This part holds the motor of a robot joint and sits between the arm and the reducer. Datum z = 0 is the arm's seat, +z toward the reducer.

- Arm: recess 66 mm across, then a 54.5 mm bore behind the seat.
- Reducer: 66 mm, against z = 4. Six M3 screws pass through to the arm on a 60 mm circle from 0°; two more at 30° and 210° hold the reducer to this part. A 3 mm dowel at 330°, pressed into this part, enters both the arm and the reducer.
- Stator: 50 mm, z = −19 to −3, bonded; its lead leaves rearward at 90°, radius 22.
- Front bearing carrier: 51.02 mm, z = 1 to 4. O-ring 51 × 1 at z = 4.
- Rear bearing: 15 × 24 × 5, front face at z = −20, with a 0.5 mm shim behind.
- Brake and board posts: face at z = −27, M2.5 at 60°, 180° and 300° on 34 and 46 mm circles.

Joint torque peaks at 37 N·m. 6,000 a year.

Rotor and stator run true only if the stator bore, the rear bearing seat and the front carrier's seat share one axis. A part turned from bar gets them all in one clamping, bored from the front, so I take 6061-T6, which also leads the motor's heat into the arm.

The flange is 66 mm across and 4 mm thick, clamped between reducer and arm. At 37 N·m each of the six screws sees 37 / 0.030 / 6 = 206 N across it, held by friction. The can behind it is 53 mm outside and 50.05 mm inside. That leaves a wall of about 1.5 mm, 0.025 mm a side for the bond and 0.75 mm of air to the arm.

The rear wall is 7 mm thick. It holds the bearing and shim in a 5.5 mm deep seat with a 1.5 mm lip behind, and gives the M2.5 threads their length. A 7 mm hole passes the motor lead. The O-ring groove is 0.8 mm deep, which squeezes the cord by 0.2 mm.

The model, in CadQuery:

```python
"""Large motor housing."""

import math
import cadquery as cq


DOWEL_PRESS = 0.02
BOND = 0.05
SLIP = 0.02  # on the diameters of bonded bearing seats, within H7
LEAD_IN, BREAK = 0.5, 0.3  # chamfers at pilots, and on other turned edges
CLEAR = {2: 2.2, 2.5: 2.7, 3: 3.4, 4: 4.5}  # clearance holes by thread


class LARGE:
    """A named set of sizes."""

    gear_d = 66
    bolt_circle = 60
    clock_angle = 330
    can_d = 53
    stator_d = 50
    stator_length = 16
    post_circle = 46
    lead_radius = 22
    lead_hole = 7
    bearing_d = 24


MOTOR_FLANGE = 4
MOUNT_COUNT = 6
TIE_ANGLE = 30
BEARING_WIDTH = 5
RING_SHOULDER = 1.5
STATOR_FRONT = -3
PLATE_BACK = 1
BRAKE_CIRCLE = 34
POST_ANGLE = 60
MOTOR_LEAD_ANGLE = 90
DOWEL_D = 3
SHIM = 0.5
REAR_WALL = 1.5
CORD_GROOVE = 1.3
CORD_DEPTH = 0.8
LARGE.stator_back = STATOR_FRONT - LARGE.stator_length
LARGE.wall = LARGE.stator_back - 1
LARGE.back = LARGE.wall - BEARING_WIDTH - SHIM - REAR_WALL


def polar(r, angle):
    return r * math.cos(math.radians(angle)), r * math.sin(math.radians(angle))


def pattern(circle, count, start=0):
    return [polar(circle / 2, start + 360 * k / count) for k in range(count)]


def mount_holes(d):
    return pattern(d.bolt_circle, MOUNT_COUNT)


def tie_holes(d):
    return pattern(d.bolt_circle, 2, TIE_ANGLE)


def post_holes(d):
    return pattern(d.post_circle, 3, POST_ANGLE)


def clock_hole(d):
    return polar(d.bolt_circle / 2, d.clock_angle)


BRAKE_HOLES = pattern(BRAKE_CIRCLE, 3, POST_ANGLE)


def motor_housing_section(d):
    flange, can, stator, bearing = d.gear_d / 2, d.can_d / 2, (d.stator_d + BOND) / 2, (d.bearing_d + SLIP) / 2
    plate, seat, groove = stator + 0.5, d.wall - BEARING_WIDTH - SHIM, MOTOR_FLANGE - CORD_DEPTH
    shoulder = d.bearing_d / 2 - RING_SHOULDER
    return [(shoulder, d.back), (can - LEAD_IN, d.back), (can, d.back + LEAD_IN), (can, 0), (flange - BREAK, 0),
            (flange, BREAK), (flange, MOTOR_FLANGE), (plate + CORD_GROOVE, MOTOR_FLANGE),
            (plate + CORD_GROOVE, groove), (plate + 0.2, groove), (plate, groove - 0.2), (plate, PLATE_BACK), (stator, PLATE_BACK),
            (stator, d.stator_back), (stator - 1.2, d.stator_back), (stator - 1.2, d.wall), (bearing + BREAK, d.wall),
            (bearing, d.wall - BREAK), (bearing, seat), (shoulder, seat)]


def motor_housing_holes(d):
    """Diameter, places, and the heights between which it runs."""
    rear = (d.back, d.stator_back)
    return [(CLEAR[3], mount_holes(d), 0, MOTOR_FLANGE), (3, tie_holes(d), 0, MOTOR_FLANGE),
            (2.5, post_holes(d) + BRAKE_HOLES, *rear),
            (d.lead_hole, [polar(d.lead_radius - 1, MOTOR_LEAD_ANGLE)], *rear),
            (DOWEL_D - DOWEL_PRESS, [clock_hole(d)], 0, MOTOR_FLANGE)]


d = LARGE

result = (
    cq.Workplane("XZ")
    .polyline(motor_housing_section(d))
    .close()
    .revolve(360, (0, 0, 0), (0, 1, 0))
)
for size, places, z0, z1 in motor_housing_holes(d):
    result = result.cut(
        cq.Workplane("XY", origin=(0, 0, z0)).pushPoints(places).circle(size / 2).extrude(z1 - z0)
    )
```
